- Fixed part of an outrunner motor on a quadcopter's arm: carries the shaft's bearings and the wound core.
- Heights are from the arm's top face, on the motor's axis.
- Arm: four 3.2 mm holes on a 19 mm circle, at 45 degrees to the arm. M3 screws come up through them and end at 4 mm.
- Bearings: two, 5 x 11 x 5 mm. The lower one's underside is at 1 mm, the upper one's top at 15 mm.
- Core: bore 13.5 mm with a flat 6.4 mm from the axis; sits from 6.5 to 13.5 mm. Coils start 8.6 mm from the axis and hang down to 4.9 mm.
- A steel ring, 31.3 mm inside, turns above 5.5 mm. Winding leads and cooling air pass below it.
- Loads: 18 N of thrust, 0.3 N m, 20,000 rpm.
- 2,000 a year, flown in dust.

Both bearings must line up, so they share one hollow column, turned from 7075-T6 bar. The seats are bored to 10.99 mm for a light press on 11 mm rings. Between them the bore narrows to 9.8 mm, which gives each outer ring a ledge to stop on.

The column is 13.47 mm outside, 0.03 mm under the core's bore, to leave room for adhesive. That leaves a 1.24 mm wall at the upper seat and 0.9 mm behind the milled flat. The flat clocks the core and takes its torque. A 15.5 mm step holds the core at 6.5 mm.

The foot is 24.6 mm across and 3.5 mm thick, clear of the coils. Its four lugs are tapped M3 right through, more than one diameter of thread. The motor's 0.3 N m puts only 300/(4 x 9.5) = 8 N on each screw. Four 5 mm radius scallops between the lugs let the leads out and air in, and save mass.

The model, in FreeCAD:

```python
"""Motor base."""

import math

import FreeCAD as App
import Part
from FreeCAD import Vector

MOTOR_PCD = 19
BASE_D, BASE_T, BASE_SCALLOP_R, BASE_SCALLOP_AT = 24.6, 3.5, 5, 13.2
STATOR_SEAT_D, STATOR_Z, COLUMN_D, COLUMN_TOP, COLUMN_BORE = 15.5, 6.5, 13.47, 15, 9.8
BEARING_D = 11
BEARING_W = 5
BEARING_SEAT_D = BEARING_D - 0.01  # N7
BEARING_ZS = (1, COLUMN_TOP - BEARING_W)
STATOR_FLAT = 6.4
GLUE_LINE = 0.02


def polar(radius, start=0):
    angles = [math.radians(start + 90 * i) for i in range(4)]
    return [Vector(radius * math.cos(a), radius * math.sin(a), 0) for a in angles]


base = Part.makeCylinder(BASE_D / 2, BASE_T)
cuts = [Part.makeCylinder(BASE_SCALLOP_R, BASE_T, p) for p in polar(BASE_SCALLOP_AT)]  # ways for air and leads between the lugs
cuts += [Part.makeCylinder(1.5, BASE_T, p) for p in polar(MOTOR_PCD / 2, 45)]  # M3
base = base.cut(cuts)
base = base.multiFuse([
    Part.makeCylinder(STATOR_SEAT_D / 2, STATOR_Z),
    Part.makeCylinder(COLUMN_D / 2, COLUMN_TOP),
]).removeSplitter()
base = base.cut(Part.makeCylinder(COLUMN_BORE / 2, COLUMN_TOP))
base = base.cut(Part.makeCylinder(BEARING_SEAT_D / 2, BEARING_ZS[0] + BEARING_W))
base = base.cut(Part.makeCylinder(BEARING_SEAT_D / 2, BEARING_W, Vector(0, 0, BEARING_ZS[1])))
base = base.removeSplitter()

rims = [e for e in base.Edges if isinstance(e.Curve, Part.Circle)]
base = base.makeChamfer(0.3, [
    e for e in rims
    if abs(e.Curve.Center.z - COLUMN_TOP) < 0.01
    or e.Curve.Center.z < 0.01 and abs(e.Curve.Radius - BEARING_SEAT_D / 2) < 0.01
])
base = base.cut(Part.makeBox(1, COLUMN_D, COLUMN_TOP, Vector(GLUE_LINE - STATOR_FLAT - 1, -COLUMN_D / 2, STATOR_Z)))

result = base
Part.show(result)
```
